Design the frame that closes the tail of a pallet vehicle and carries a removable door. Coordinates are y from the middle and z from the ground, in mm.

- Room: between side walls at y = ±654; above a scanner slot that ends at z = 175; below a sloping hood at z = 744.
- Behind the door stands a panel of electrics, y = ±560, z = 310 to 690, which fitters must reach.
- The door weighs about 11 kg. Its M10 screws are at y = -450, 0 and 450, z = 667; its M10 hand knobs are at y = ±400, z = 593.
- Two 6 mm pins on the door, at y = ±250, z = 667, must hold it while the screws are out.
- The hood's lip is held by M6 screws at y = ±300, z = 715.
- The door is opened often, and by one person.
- 20 are needed a year.

One flat plate does the work of four bars and needs no squaring up. It is 6 mm S355, laser-cut, 1,308 mm wide and 563 mm high, and is welded between the walls.

The opening is 1,200 x 355 mm, from z = 210 to 565, with 25 mm corners. It leaves 54 mm at each side and 35 mm below. The band above is kept 173 mm deep because all the door's and the hood lip's fixings lie in it. The upper part of the electrics is therefore reached from below the band.

Six millimetres gives an M10 screw only four turns, too few for a door that is opened often. Five 12.5 mm holes therefore take the pilots of M10 weld nuts. The hood's two M6 screws are seldom undone, and are tapped straight into the plate.

Two 8 mm holes take the door's 6 mm pins with enough play to hang it by hand.

CAD program (CadQuery, mm):

```python
"""End frame."""

import math
import cadquery as cq

WELD_NUT_HOLE = 12.5
PLATE = 6
HALF = 660  # outer face of a side wall
INNER = HALF - PLATE
TAIL = 1638
HOOD_X = 1285
HOOD_Z = 948
HOOD_SLOPE = 30
HOOD_END = HOOD_Z - (TAIL - HOOD_X) * math.tan(math.radians(HOOD_SLOPE))
LIP_HOLES = [(-300, 715), (300, 715)]
REAR_SLOT = (1537, 130, 175)  # scanner slot: its end, bottom and top
DOOR_BOLTS, DOOR_KNOBS = [(-450, 667), (0, 667), (450, 667)], [(-400, 593), (400, 593)]
COVER_PIN_HOLE = 8
COVER_PINS = (-250, 250)


def window(u0, u1, v0, v1, r):
    """A cutter for a window with round corners."""
    return (
        cq.Workplane("YZ")
        .moveTo((u0 + u1) / 2, (v0 + v1) / 2)
        .rect(abs(u1 - u0), abs(v1 - v0))
        .extrude(PLATE)
        .edges("|X")
        .fillet(r)
    )


DOOR_PINS = [(y, DOOR_BOLTS[0][1]) for y in COVER_PINS]

frame = (
    cq.Workplane("YZ")
    .moveTo(0, (REAR_SLOT[2] + HOOD_END - 6) / 2)
    .rect(2 * INNER, HOOD_END - 6 - REAR_SLOT[2])
    .pushPoints(DOOR_BOLTS + DOOR_KNOBS)
    .circle(WELD_NUT_HOLE / 2)
    .pushPoints(LIP_HOLES)
    .circle(6 / 2)
    .pushPoints(DOOR_PINS)
    .circle(COVER_PIN_HOLE / 2)
    .extrude(PLATE)
    .cut(window(-600, 600, 210, 565, 25))
)

result = frame
```
